If a gantry carriage overruns, the edge of its aluminium plate, only 15 mm thick, meets a round polyurethane buffer of 30 mm diameter, centred on that edge. The buffer must be met on its whole face, or it is overloaded, so each end of the plate needs a facing piece. The force may reach about 12 kN, spread over the buffer. M4 threads are available in the plate's edge, 20 mm to either side of the buffer's centre. On one side, 29.8 mm from that centre, the tips of a fixed gear rack pass just under the plate. Indoors, with oil mist; 120 a year.

A flat steel plate, 56 × 32 mm, covers the 30 mm buffer with 1 mm to spare above and below. Half its width is 28 mm, which passes the rack's tips with 1.8 mm.

The parts of the buffer above and below the aluminium edge press on unsupported steel. Each is about a fifth of the face, so some 2.4 kN acts 3 mm beyond the edge. Over the 26 mm chord there, 4.76 mm of S235 sees about 73 MPa, well under yield.

The two M4 screws are countersunk, so no head digs into the polyurethane. Each sink starts 15.5 mm from the centre, just outside the buffer's 15 mm radius, and the contact face stays whole.

It is cut from plate, tumbled to take off sharp edges, and zinc plated.

CAD program (build123d, mm):

```python
"""Striker."""

from build123d import *

CLEAR = {3: 3.4, 4: 4.5, 5: 5.5, 6: 6.6, 8: 9, 10: 11, 12: 13.5}
SINK = 2.24  # head of an ISO 10642 screw over its thread
CORNER_R = 2  # handled corners of cut plates
STRIKER_W, STRIKER_H, STRIKER_T, STRIKER_SCREWS = 56, 32, 4.76, (-20, 20)  # on each end of the carriage plate

with BuildPart() as striker:
    with BuildSketch():
        RectangleRounded(STRIKER_W, STRIKER_H, CORNER_R)
    extrude(amount=STRIKER_T)
    with Locations(*[(x, 0, STRIKER_T) for x in STRIKER_SCREWS]):
        CounterSinkHole(CLEAR[4] / 2, 4 * SINK / 2, counter_sink_angle=90)

result = striker.part
```
